This part bolts a small servo motor to its machine and carries the front bearing. Datum: mounting face z = 0, rearward positive.

The face is NEMA 23: 57.2 square, screws on a 47.14 square, pilot 38.1 x 1.6. Leave room for a later lip seal of 25.4 outside diameter and a face O-ring. The shaft is 9.5 across here.

The bearing, 22 x 6, lies at z = 9.3 to 15.3 and must slide; a 1 mm spacer and a spring 2 mm high press it from in front. It carries 105 N from the belt, and the body passes on 1.1 N m.

The stator joins at z = 15.3 with a 52.6 bore, 1.6 deep. Its potted coils begin at z = 11.3, between radius 14.5 and 24.9, and widen rearward to 25.15. Four M3 pan screws (heads 5.6 x 2.4) pass at (24.5, 15.3) and its quarter turns, sunk below the face. Two 3.5 pins protrude 4 mm at ±(24.5, -15.3). 5,000 a year.

The bearing seat must be true to both the pilot and the stator. So the bell is die-cast in A380, its face and pilot are turned first, and register and seat are turned together while it is held on that pilot.

The seat is 22.02 across, which lets the outer ring slide under the spring. Its floor at z = 6.3 leaves exactly the 3 mm that spacer and spring need. The boss round it tapers and stays clear of the coils.

The ears are 8 mm thick, with 5.2 mm holes. Behind them the corners are fluted, so that screw heads and keys have room. The tie screws sit in side-open pockets 2.7 mm deep, 0.3 mm below the face. Those pockets lie outside the O-ring groove (41.6 to 47 across, 1.3 deep), so they can't break its seal. The lip seal gets a 25.4 recess, and the shaft passes an 11 mm hole.

The part in FreeCAD (millimetres):

```python
"""Front bell."""

import math
import FreeCAD as App
import Part
from FreeCAD import Vector

SQUARE, CORNER_R = 57.2, 2.5
FLUTE = 18.8
FLUTE_R = 4.5
DRAFT, CORE_DRAFT, POCKET_DRAFT = 1, 2.5, 4
FRONT_L, FRONT_EAR, EAR_R, EAR_BLEND = 15.3, 8, 0.8, 0.6
TIE = (24.5, 15.3)
POCKET_W, POCKET_DEPTH = 9, 2.7
M3_CLEAR = 3.4
LEAD_IN = 0.3
MOUNT_PITCH, MOUNT_HOLE, MOUNT_CSK = 47.14, 5.2, 6
PILOT_D, PILOT_H = 38.1, 1.6
PILOT_DISH_D, PILOT_DISH = 32, 0.2
GROOVE_IN, GROOVE_OUT, GROOVE_DEPTH = 41.6, 47, 1.3
RECESS_D, RECESS_FLOOR, RECESS_CHAMFER = 25.4, 4.8, 0.8
REGISTER_D, REGISTER_H, REGISTER_PLAY = 52.6, 1.5, 0.04
CAVITY_R, CAST_R = 25.3, 0.9
FRONT_FLOOR, FRONT_BOSS_END, FRONT_BOSS_ROOT = 4.2, 15.5, 15
BOSS_R, SHAFT_HOLE, SEAT_FLOOR = 13.6, 11, 6.3
DOWEL_CLEAR = 3.8
DOWEL_DEPTH = 5
BEARING_D = 22
SEAT_PLAY = 0.02

ORIGIN, Z_AXIS = Vector(0, 0, 0), Vector(0, 0, 1)


def tan(angle):
    return math.tan(math.radians(angle))


def polar(r, angle):
    return (r * math.cos(math.radians(angle)), r * math.sin(math.radians(angle)))


def turned(point, angle):
    c, s = polar(1, angle)
    return (point[0] * c - point[1] * s, point[0] * s + point[1] * c)


def corners(pitch):
    return [turned((pitch / 2, pitch / 2), 90 * k) for k in range(4)]


TIES = [turned(TIE, 90 * k) for k in range(4)]
DOWELS = [turned((TIE[0], -TIE[1]), 180 * k) for k in range(2)]


def section(points, rounded=(), radius=0.0):
    """Half of a round piece's section, (r, z), ready to revolve about z."""
    corner = [Vector(r, 0, z) for r, z in points]
    edges, last = [], corner[0]
    for k in range(1, len(corner)):
        p = corner[k]
        if k in rounded:
            a = (corner[k - 1] - p).normalize()
            b = (corner[(k + 1) % len(corner)] - p).normalize()
            half = a.getAngle(b) / 2
            reach = radius / math.tan(half)
            middle = p + (a + b).normalize() * (radius / math.sin(half) - radius)
            edges.append(Part.makeLine(last, p + a * reach))
            last = p + b * reach
            edges.append(Part.Arc(p + a * reach, middle, last).toShape())
        else:
            edges.append(Part.makeLine(last, p))
            last = p
    edges.append(Part.makeLine(last, corner[0]))
    return Part.Face(Part.Wire(edges))


def revolve(face):
    return face.revolve(ORIGIN, Z_AXIS, 360)


def around(shape):
    """Four of a shape, spaced evenly about z."""
    return [shape.rotated(ORIGIN, Z_AXIS, 90 * k) for k in range(4)]


def outline(centres, r, z):
    """A slot (two centres) or a rounded rectangle (four, from the lower left) with end radius r."""
    step = 360 / len(centres)
    arcs = [Part.makeCircle(r, Vector(x, y, z), Z_AXIS, 270 + (k - 1) * step, 270 + k * step)
            for k, (x, y) in enumerate(centres)]
    edges = []
    for k, arc in enumerate(arcs):
        following = arcs[(k + 1) % len(arcs)]
        edges += [arc, Part.makeLine(arc.Vertexes[-1].Point, following.Vertexes[0].Point)]
    return Part.Wire(edges)


def tapered(centres, r, start, end, draft):
    """A drafted prism on an outline, narrowing from z = start to z = end."""
    r_end = r - abs(end - start) * tan(draft)
    return Part.makeLoft([outline(centres, r, start), outline(centres, r_end, end)], True, True)


def square(low, high):
    return [(low, low), (high, low), (high, high), (low, high)]


def drilled(d, depth):
    """What a drill leaves from z = 0 downward."""
    return revolve(section([(0, 0), (d / 2, 0), (d / 2, -depth), (0, -depth - d / 2 * tan(20))]))


def front_bell_body(length):
    """The outside of the front bell with its draft, from the mounting face; its flutes blend into the ears."""
    def on_flute_rim(p):
        return max(abs(p.x), abs(p.y)) > SQUARE / 2 - 1.5 and FRONT_EAR - 0.01 < p.z < length - 0.01

    inner = FLUTE + FLUTE_R
    flute = tapered(square(inner, inner + 10), FLUTE_R + length * tan(DRAFT), length, FRONT_EAR, DRAFT)
    flute = flute.makeFillet(EAR_BLEND, [e for e in flute.Edges if e.CenterOfMass.z < FRONT_EAR + 0.01])
    middle = SQUARE / 2 - CORNER_R
    body = tapered(square(-middle, middle), CORNER_R, 0, length, DRAFT)
    body = body.cut(around(flute)).removeSplitter()
    return body.makeFillet(EAR_R, [e for e in body.Edges if on_flute_rim(e.CenterOfMass)])


def cavity_section(mouth, floor, boss_end, boss_root):
    """The cast room for the end turns, round the bearing boss."""
    wall = CAVITY_R - abs(mouth - floor) * tan(CORE_DRAFT)
    return section([(0, mouth), (0, boss_end), (BOSS_R, boss_end), (boss_root, floor), (wall, floor), (CAVITY_R, mouth)], (2, 3, 4), CAST_R)


def screw_pocket():
    """The sunk seat of a tie screw's head, open to the side, from its floor to above the face."""
    return tapered([TIE, (TIE[0] + 10, TIE[1])], POCKET_W / 2 + tan(POCKET_DRAFT), -1, POCKET_DEPTH, POCKET_DRAFT)


def face_groove_section():
    """The cast groove for an O-ring round the pilot."""
    lean = GROOVE_DEPTH * tan(POCKET_DRAFT)
    return section([(GROOVE_IN / 2, -1), (GROOVE_IN / 2, 0), (GROOVE_IN / 2 + lean, GROOVE_DEPTH), (GROOVE_OUT / 2 - lean, GROOVE_DEPTH), (GROOVE_OUT / 2, 0), (GROOVE_OUT / 2, -1)])


register, seat, end = (REGISTER_D - REGISTER_PLAY) / 2, (BEARING_D + SEAT_PLAY) / 2, FRONT_L + REGISTER_H
dish = PILOT_DISH - PILOT_H
bell = front_bell_body(FRONT_L)
# pilot and stator register
bell = bell.fuse(revolve(section([(0, 0), (0, -PILOT_H), (PILOT_D / 2 - LEAD_IN, -PILOT_H), (PILOT_D / 2, LEAD_IN - PILOT_H), (PILOT_D / 2, 0)])))
bell = bell.fuse(revolve(section([(0, FRONT_L), (register, FRONT_L), (register, end - LEAD_IN), (register - LEAD_IN, end), (0, end)])))
bell = bell.removeSplitter()
bell = bell.cut(revolve(cavity_section(end, FRONT_FLOOR, FRONT_BOSS_END, FRONT_BOSS_ROOT)))
bell = bell.cut(revolve(face_groove_section()))
# seal recess, shaft hole and bearing seat
bell = bell.cut(revolve(section([(0, -PILOT_H), (PILOT_DISH_D / 2 + 1, -PILOT_H), (PILOT_DISH_D / 2, dish), (RECESS_D / 2 + RECESS_CHAMFER, dish), (RECESS_D / 2, dish + RECESS_CHAMFER),
                                 (RECESS_D / 2, RECESS_FLOOR), (SHAFT_HOLE / 2, RECESS_FLOOR), (SHAFT_HOLE / 2, SEAT_FLOOR), (seat, SEAT_FLOOR),
                                 (seat, FRONT_BOSS_END - 0.5), (seat + 0.5, FRONT_BOSS_END), (0, FRONT_BOSS_END)])))
bell = bell.cut(around(screw_pocket()))
bell = bell.cut([Part.makeCylinder(M3_CLEAR / 2, FRONT_L + 10, Vector(x, y, -5)) for x, y in TIES])
for x, y in corners(MOUNT_PITCH):
    bell = bell.cut(Part.makeCylinder(MOUNT_HOLE / 2, FRONT_EAR + 2, Vector(x, y, -1)))
    bell = bell.cut(Part.makeCone(MOUNT_CSK / 2, 0, MOUNT_CSK / 2, Vector(x, y, 0)))
bell = bell.cut([drilled(DOWEL_CLEAR, DOWEL_DEPTH).translated(Vector(x, y, FRONT_L)) for x, y in DOWELS])

result = bell.removeSplitter()
Part.show(result)
```
